We need a door for the battery bay under a toy drone, flush with the bay's rim. Only a tool may open it, and its screw must stay on it.

Datum: middle of the bay's mouth, z up into the bay, y to the nose, in mm. The mouth is 32.6 x 48.6 with 1.8 corners. Stops hold the door's inner face at z 0; the rim is at z -1. Two ledges fill the rear corners, outward of x ±12.7 and back from y -22.5, with tops at z -0.1. An M1.6 insert faces down at (0, 22.15, 2.7). The screw is 6 long: a 1.1 neck of 3.8, then 2.2 of thread.

A switch stem, 2 x 2.4, travels 2 along y, centred on (13.7, 10.5). The battery, 20 wide, lies 1.05 above z 0, centred on y -2.45. It gets warm, and presses down with 18 N in a hard landing. Make 60,000 a year.

A close fit in a 48.6 mm mouth decides the material. ABS shrinks much less than polypropylene in the mould, so it can hold 0.1 mm of play all round, and it takes a tapped thread. It is injection moulded.

The plate is 1 mm thick, which makes it flush with the rim. Two tabs at the rear reach 1.3 mm over the ledges, so one screw at the front is enough.

That screw runs in a tube 2.7 mm tall, which meets the insert. Only the outer 1.1 mm of the hole is threaded. The screw is driven through once; its neck then turns freely there, and its thread can back out into the tube but not fall out.

Two ribs, 3 mm high and 28 mm long, stiffen the plate against the 18 N and flank the battery. Six slots let its heat out and give the thumb a grip. The slot for the switch leaves the stem 0.3 mm at each end of its travel.

The model, in CadQuery:

```python
"""Battery hatch. Its two tabs go over the ledges, then it swings up flush into the tray and props the walls apart. The screw is driven once
through the tapped end of the tube, and stays there by its neck. The ends of the slot stop the switch knob. The inner face is z = 0."""

import math
import cadquery as cq

KEEL_Z = 13
DRAFT = 0.5
BOSS_DRAFT = 0.7
LEAD_IN = 0.4
TRAY_W, TRAY_L, TRAY_R, DECK_TOP, DECK_T = 34, 50, 2.5, 23, 0.75
DECK_UNDER = DECK_TOP - DECK_T
BAY_W, BAY_L, BAY_WALL = 21.5, 43.5, 0.8  # between flat walls, for a pack of up to 20.5 x 43
BAY_REAR = BAY_WALL - TRAY_L / 2
LEDGE_X = 12.7
LEDGE_L = 1.7
PLAY = 0.2  # round the ledges
SWITCH_AT = (13.7, 10.5)
SWITCH_TRAVEL = 2
KNOB_STEM = (2, 2.4)
KNOB_R, KNOB_PLAY = 0.5, 0.3
BATTERY_Y = BAY_REAR + BAY_L / 2
HATCH_T = 1
HATCH_PLAY = 0.1
TAB_X, TAB = 14.1, (2.4, 2.9, 1)
HATCH_RIB, HATCH_RIB_Y = (1.1, 28, 3), 2.5
GRIP_SLOTS, GRIP_SLOT, GRIP_PITCH, GRIP_Y = 3, (18, 2.4), 3.7, 13  # thumb grip and the battery's vents
CAPTIVE_D = 1.6
RETAINER_H, TUBE_D, TUBE_BORE, TUBE_H = 1.1, 3.9, 1.8, 2.7  # the hatch is tapped this deep; the thread backs out into the tube
HATCH_SCREW_AT = (0, (BAY_L + BAY_WALL) / 2)  # in line with the insert


def slope(angle):
    return math.tan(math.radians(angle))


def rounded_rect(width, length, radius):
    return cq.Sketch().rect(width, length).vertices().fillet(radius)


def tray_mouth(z, inset=0.0):
    """The inside of the tray's walls at a height."""
    grow = (DECK_UNDER - z) * slope(DRAFT) - BAY_WALL - inset
    return rounded_rect(TRAY_W + 2 * grow, TRAY_L + 2 * grow, TRAY_R + grow)


knob_slot = rounded_rect(KNOB_STEM[0] + 2 * KNOB_PLAY, KNOB_STEM[1] + SWITCH_TRAVEL + 2 * KNOB_PLAY, KNOB_R)
grip_points = [
    (0, BATTERY_Y + side * GRIP_Y + (i - (GRIP_SLOTS - 1) / 2) * GRIP_PITCH)
    for side in (1, -1)
    for i in range(GRIP_SLOTS)
]
tab_y = BAY_REAR + LEAD_IN + TAB[1] / 2
rib_x = (BAY_W + HATCH_RIB[0]) / 2

hatch = (
    cq.Workplane("XY")
    .placeSketch(tray_mouth(KEEL_Z, HATCH_PLAY))
    .extrude(-HATCH_T)
    # what the ledges take of the tray's mouth
    .pushPoints([(-TRAY_W / 2, BAY_REAR), (TRAY_W / 2, BAY_REAR)])
    .rect(2 * (TRAY_W / 2 - LEDGE_X + PLAY), 2 * (LEDGE_L + PLAY))
    .cutBlind(-HATCH_T)
    .faces("<Z")
    .edges()
    .chamfer(LEAD_IN / 2)
)

# switch slot, thumb grip and vents
hatch = (
    hatch.pushPoints([SWITCH_AT])
    .placeSketch(knob_slot)
    .cutBlind(-HATCH_T)
    .pushPoints(grip_points)
    .slot2D(*GRIP_SLOT)
    .cutBlind(-HATCH_T)
)

# tabs and ribs
hatch = (
    hatch.pushPoints([(-TAB_X, tab_y), (TAB_X, tab_y)])
    .placeSketch(rounded_rect(*TAB[:2], LEAD_IN))
    .extrude(TAB[2])
    .pushPoints([(-rib_x, HATCH_RIB_Y), (rib_x, HATCH_RIB_Y)])
    .slot2D(HATCH_RIB[1], HATCH_RIB[0], 90)
    .extrude(HATCH_RIB[2], taper=DRAFT)
)

# screw tube
hatch = (
    hatch.pushPoints([HATCH_SCREW_AT])
    .circle(TUBE_D / 2)
    .extrude(TUBE_H, taper=BOSS_DRAFT)
    .copyWorkplane(cq.Workplane("XY", origin=(0, 0, TUBE_H)))
    .pushPoints([HATCH_SCREW_AT])
    .cboreHole(CAPTIVE_D, TUBE_BORE, TUBE_H + HATCH_T - RETAINER_H)
)

result = hatch
```
